We need 400 a year of a small packing piece that sets the height of a hook. The hook hangs under a steel base plate and catches below the edge of a slot in a welded frame. It must have 0.3 to 0.8 mm of play there, yet that edge can lie 1.5 mm higher or lower than drawn once the frame is welded and coated.

The hook's seat against the base is 12 mm wide and 36 mm long. Two M6 screws pass through it, 10 mm to each side of its middle, and clamp with about 9 kN each. The hook itself pulls down with up to 1 kN. The joint sits outdoors, near a muddy chain.

The play may vary by 0.5 mm, so steps of 0.5 mm are fine enough, and a range from 0 to 3 mm covers the frame's 1.5 mm either way. The nominal piece is therefore 1.5 mm thick. A thicker one lowers the hook and adds play.

It fills the hook's whole seat, 12 × 36 mm with 1 mm corners, and has two 6.6 mm holes 20 mm apart. About 360 mm² remain under the clamping force: 18 kN / 360 mm² = 50 MPa, which stainless 304 bears without creeping thinner. The hook's 1 kN is small beside that clamp, so the joint stays closed. Laser cutting from sheet suits a part that is needed in several thicknesses, and stainless keeps its thickness in the wet without a coating.

The part in build123d (millimetres):

```python
"""Hook shim."""

from build123d import *

CLEAR = {3: 3.4, 4: 4.5, 5: 5.5, 6: 6.6, 8: 9, 10: 11}
HOOK_T = 12
HOOK_L = 36
HOOK_SCREWS = 20
HOOK_SHIM_T = 1.5  # chosen from 0 to 3 in steps of 0.5, for 0.3 to 0.8 of play on the coated frame

with BuildPart() as shim:
    with BuildSketch():
        RectangleRounded(HOOK_T, HOOK_L, 1)
        with GridLocations(0, HOOK_SCREWS, 1, 2):
            Circle(CLEAR[6] / 2, mode=Mode.SUBTRACT)
    extrude(amount=HOOK_SHIM_T)

result = shim.part
```
